- Job: the lever of a loose hand crank that turns the screw jacks of a quarry drill rig.
- Shaft end: a 17 mm square, 9.8 mm long, behind it a round shoulder of 24 mm. An M8 bolt with a 24 mm washer holds the lever on.
- Handgrip: a round piece with a 15.8 mm spigot, 8 mm long, parallel to the shaft.
- A collar of 38 mm outside diameter is joined to the inner face, round the shaft.
- Load: 27 N m at a fully loaded jack. The hand should not need more than 120 N.
- The shaft lies 689 mm above the ground; nothing else limits the swing.
- Outdoors, in mud and stone dust, often dropped.
- 60 a year.

The hand force sets the length: 27 N m at 120 N needs 225 mm. I take 260 mm between centres, which brings it to 104 N. A flat bar with round ends does the job, laser-cut with both holes in one go, so there is no machining; it is painted after welding.

The plate is 10 mm thick because the square is 9.8 mm long. At full thickness the lever stands 0.2 mm proud, and the washer clamps it against the shoulder instead of bottoming on the shaft. Hot-rolled plate doesn't ensure that: it may come 0.3 to 0.5 mm thin, and the lever would then have 0.1 to 0.3 mm of end play under a tight bolt. So the plate must measure at least 9.9 mm before it is cut; one sheet lasts the year. The square hole is 17.3 mm, loose enough to slip on with dirt about. A width of 40 mm leaves 11 mm beside the square and room for the 38 mm collar. Bending there is only 11 MPa, so S235 has plenty left for being dropped or stood on. The grip's spigot gets a 16.2 mm hole and is welded in.

The model, in CadQuery:

```python
"""Crank arm."""

import cadquery as cq

CRANK_SQUARE = 17
CRANK_RADIUS = 260
CRANK_WIDTH = 40
CRANK_T = 10

arm = (
    cq.Workplane("XY")
    .pushPoints([(CRANK_RADIUS / 2, 0)])
    .slot2D(CRANK_RADIUS + CRANK_WIDTH, CRANK_WIDTH)
    .pushPoints([(0, 0)])
    .rect(CRANK_SQUARE + 0.3, CRANK_SQUARE + 0.3)
    .extrude(CRANK_T)
    .faces(">Z")
    .workplane(origin=(CRANK_RADIUS, 0, CRANK_T))
    .hole(16.2)
)

result = arm
```
